A hollow stem carries the water-cooled wafer stage through the floor of a vacuum chamber.

- Datum: the top face of the bellows collar on which the stem sits, z = 0; z is up.
- Collar: 14 thick, bore Ø32.1. An O-ring 31.5 x 1.5 in its top seals under the stem's seat; it is slipped on from the stem's lower end.
- Above: it passes a Ø38 bore and is welded into the stage head's socket, Ø36.1, 3 deep, floor at z = 199.
- Below: a yoke with a Ø32.5 bore reaches to z = -50. A water union bears on its underside, with thread M30x1.5 down to z = -64.5, a plain runout to -67 and then a Ø26 sealing bore to -77.
- Inside: a Ø10 feed tube; 4 l/min returns round it at up to 4 bar.
- With the union off, the stem must lift out upward.
- The atmosphere lifts it with about 93 N.
- Quantity: 12 a year.

Vacuum outside, water inside and a weld at the top point to 316L. I turn the stem from heavy tube, 275 long with a 20 mm bore, which leaves 5 mm all round the feed tube.

Above the seat it is Ø36, which clears the Ø38 passage by 1 mm a side. Below the seat nothing is larger than Ø32, so the stem lifts out through the collar. The step between the two is the seat: the union pulls it down on the collar and needs no other fastener.

The diameters fall toward the lower end: Ø32, thread M30x1.5, then a Ø25.94 spigot. The collar's O-ring, 31.5 in bore, passes the thread without touching it and climbs a 4 mm long cone to its place.

A groove of Ø23.6 in the spigot holds the water seal. There the wall is thinnest, 1.8 mm, and 4 bar gives only 0.4 × 10 / 1.8 = 2.2 MPa.

The part in OpenSCAD (millimetres):

```openscad
// Stage stem. A spigot with an O-ring and a thread M30x1.5 take the water union,
// which draws the stem's seat down on the bellows collar. Without the union the
// stem lifts out.
// z = 0 is the stem's lower end, 76 below the collar's top face. STAGE_HEAD_Z,
// STEM_Z, YOKE_Z and BELLOWS_Z are heights above the floor.

$fn = 96;

STAGE_HEAD_Z = 1210;
STEM_D = 32;
STEM_BORE = 20;
STEM_Z = 938;
STEM_SOCKET = 3;
STEM_L = STAGE_HEAD_Z + STEM_SOCKET - STEM_Z;
STEM_SPIGOT_D = 26;
STEM_THREAD = [14, 30];
STEM_THREAD_D = 30;
STEM_CONE = [33, 37];
STEM_SEAL = 23.6;
STEM_SEAL_Z = 4;
STEM_BODY_D = 36;
YOKE_Z = 964;
YOKE_T = 36;
COLLAR_T = 14;
BELLOWS_Z = YOKE_Z + YOKE_T + COLLAR_T;

spigot = STEM_SPIGOT_D / 2 - 0.03;
shoulder = STEM_THREAD[0];
seat = BELLOWS_Z - STEM_Z;

// An outline of [r, z], revolved about the z axis.
module turned(outline) {
    rotate_extrude() polygon(outline);
}

module ring(outer, inner, zs) {
    turned([
        [inner / 2, zs[0]],
        [outer / 2, zs[0]],
        [outer / 2, zs[1]],
        [inner / 2, zs[1]]
    ]);
}

difference() {
    turned([
        [STEM_BORE / 2, 0],
        [spigot - 0.5, 0],
        [spigot, 0.5],
        [spigot, shoulder],
        [STEM_THREAD_D / 2 - 1, shoulder],
        [STEM_THREAD_D / 2, shoulder + 1],
        [STEM_THREAD_D / 2, STEM_CONE[0]],
        [STEM_D / 2, STEM_CONE[1]],
        [STEM_D / 2, seat],
        [STEM_BODY_D / 2, seat],
        [STEM_BODY_D / 2, STEM_L],
        [STEM_BORE / 2, STEM_L]
    ]);
    ring(STEM_D, STEM_SEAL, [STEM_SEAL_Z - 1, STEM_SEAL_Z + 1]);
}
```
